- Closes the open side of a hand clamp's housing and holds one end of the trigger's pivot pin.
- Datum: centre of the housing on the bar's axis; X rearward, Y up, Z outward. Sizes in mm.
- Housing rim: at Z 10, an octagon 65 × 38 with corners cut 8.5 along X and 7.5 along Y.
- Screws: four 2.9 × 13 thread-forming, heads seated at Z −3, driven outward at (−25, −13), (−23.5, 13), (20, −13) and (20, 13). The housing has 6.2 mm sockets there, open from Z 0.
- Pivot pin: 4 mm, at (−5.5, −10.5), ending at Z 12. It pushes forward with up to 390 N.
- Trigger: its side reaches Z 8.8 at the pin. The drive behind the cover reaches Z 9.5.
- No fasteners may show on the face. Workshop dust, knocks, hand contact.
- 300,000 a year.

The pin's push and the hidden screws settle this part. It is injection moulded in PA6-GF30 with a straight pull, parted at the rim.

Four 6 mm bosses, about twice the screw's diameter, reach down to Z 0 into the housing's sockets. The screws reach 10 mm into 2.5 mm pilot holes that stay blind, so the face is clean. The bosses also locate the cover against the pin's forward push.

An 8 mm boss ends at Z 9, just clear of the trigger, and holds the last 3 mm of the pin. At 390 N the bearing pressure is 390 / (4 × 3) = 33 MPa. The seat is closed at its outer end, so the pin can't work out.

The wall is 2.5 mm. It follows the 3 mm high oval field on the inside, so the field adds no thick section. The sides lean in 6 degrees and their upper edges are rounded for the hand.

CAD program (FreeCAD, mm):

```python
"""Cover."""

import FreeCAD as App
import Part
from FreeCAD import Vector
from math import degrees, hypot, radians, tan

DRAFT, SLIDE_DRAFT, COVER_DRAFT = 1, 0.5, 6
HOUSING_L, HOUSING_H, HOUSING_W, CORNER_L, CORNER_H = 65, 38, 20, 8.5, 7.5
WALL = 2.5
FIELD_H, FIELD_RISE, FIELD_SLOPE, FIELD_END = 29, 3, 60, 25  # the raised oval
FIXINGS = [(-25, -13), (-23.5, 13), (20, -13), (20, 13)]
BOSS_D = 6
BOSS_FOOT = 0
FIXING_PILOT = 2.5
PIVOT, PIVOT_D, PIVOT_L = (-5.5, -10.5), 4, 24  # ISO 2338 pin
PIVOT_BOSS_D = 8
PIVOT_BOSS_FACE = 9


def drafted_cone(centre, diameter, z, height, draft):
    """A round pin from z upwards that narrows by the draft angle."""
    radius = diameter / 2
    end = radius - height * tan(radians(draft))
    return Part.makeCone(radius, end, height, Vector(*centre, z))


def drafted_prism(centres, radius, z, height, draft):
    """A prism from z upwards that narrows by the draft angle, with corners rounded about
    the centres, which run counterclockwise."""
    end = radius - height * tan(radians(draft))
    up = Vector(0, 0, height)
    points = [Vector(x, y, z) for x, y in centres]
    parts = []
    if len(points) > 2:
        parts.append(Part.Face(Part.makePolygon(points + points[:1])).extrude(up))
    for i, p in enumerate(points):
        before = p - points[i - 1]
        along = points[(i + 1) % len(points)] - p
        out = along.cross(Vector(0, 0, 1))
        out.normalize()
        section = Part.Face(
            Part.makePolygon([p, p + out * radius, p + out * end + up, p + up, p])
        )
        parts.append(section.extrude(along))
        parts.append(section.revolve(p, Vector(0, 0, -1), degrees(before.getAngle(along))))
    return parts[0].multiFuse(parts[1:]).removeSplitter().Solids[0]


def octagon(z, height, draft, inset=0):
    """The housing's outline at height z, or an inset further in, with corners rounded by 1.5,
    drawn upwards."""
    x, y = HOUSING_L / 2, HOUSING_H / 2
    d = inset + 1.5
    slant = hypot(CORNER_L, CORNER_H)
    corner = [
        (x - d, y - CORNER_H - d * (slant - CORNER_H) / CORNER_L),
        (x - CORNER_L - d * (slant - CORNER_L) / CORNER_H, y - d),
    ]
    half = corner + [(-u, v) for u, v in corner[::-1]]
    return drafted_prism(half + [(-u, -v) for u, v in half], 1.5, z, height, draft)


def crown(wall=0):
    """All that lies under the housing's face and its raised oval field, or a wall further in."""
    top = HOUSING_W / 2 + WALL - wall
    shrink = wall * tan(radians(45 - FIELD_SLOPE / 2))
    ends = [
        (FIELD_END - 2 * HOUSING_L + FIELD_H / 2, 0),
        (FIELD_END - FIELD_H / 2, 0),
    ]
    field = drafted_prism(ends, FIELD_H / 2 - shrink, top, FIELD_RISE, FIELD_SLOPE)
    brow = [
        e for e in field.Edges if all(v.Z > top + FIELD_RISE - 0.1 for v in e.Vertexes)
    ]
    field = field.makeFillet(5 - wall, brow)
    part = Part.makeBox(
        4 * HOUSING_L,
        2 * HOUSING_H,
        2 * HOUSING_W,
        Vector(-2 * HOUSING_L, -HOUSING_H, top - 2 * HOUSING_W),
    )
    part = part.fuse(field).removeSplitter().Solids[0]
    if not wall:
        foot = [
            e
            for e in part.Edges
            if all(abs(v.Z - top) < 0.1 and abs(v.Y) < FIELD_H for v in e.Vertexes)
        ]
        part = part.makeFillet(3, foot)
    return part


def pivot_seat():
    start = PIVOT_BOSS_FACE - 1
    return drafted_cone(PIVOT, PIVOT_D + 0.2, start, PIVOT_L / 2 + 0.3 - start, SLIDE_DRAFT)


def cover_hollow(wall):
    start = HOUSING_W / 2 - 1
    return octagon(start, HOUSING_W - start, DRAFT, wall).common(crown(wall))


def is_side(face):
    u0, u1, v0, v1 = face.ParameterRange
    return -0.5 < face.normalAt((u0 + u1) / 2, (v0 + v1) / 2).z < 0.2


rim, top = HOUSING_W / 2, HOUSING_W / 2 + WALL + FIELD_RISE

pivot_boss = drafted_cone(PIVOT, PIVOT_BOSS_D, PIVOT_BOSS_FACE, top - PIVOT_BOSS_FACE, -DRAFT)
inside = [
    drafted_cone(p, BOSS_D, BOSS_FOOT, top - BOSS_FOOT, -SLIDE_DRAFT) for p in FIXINGS
] + [pivot_boss]
# the bosses end halfway through the cover's wall
middle = crown(WALL / 2)
inside = [boss.common(middle) for boss in inside]
pilots = [
    drafted_cone(p, FIXING_PILOT, BOSS_FOOT, rim + 1 - BOSS_FOOT, SLIDE_DRAFT) for p in FIXINGS
]

cover = octagon(rim, rim, COVER_DRAFT).common(crown()).Solids[0]
outer_edges = [
    e
    for f in cover.Faces
    if is_side(f)
    for e in f.Edges
    if min(v.Z for v in e.Vertexes) > rim + 1
]
cover = cover.makeFillet(0.9, outer_edges)
cover = cover.cut(cover_hollow(WALL)).multiFuse(inside)
for tool in pilots + [pivot_seat()]:
    cover = cover.cut(tool)

result = cover.removeSplitter()
Part.show(result)
```
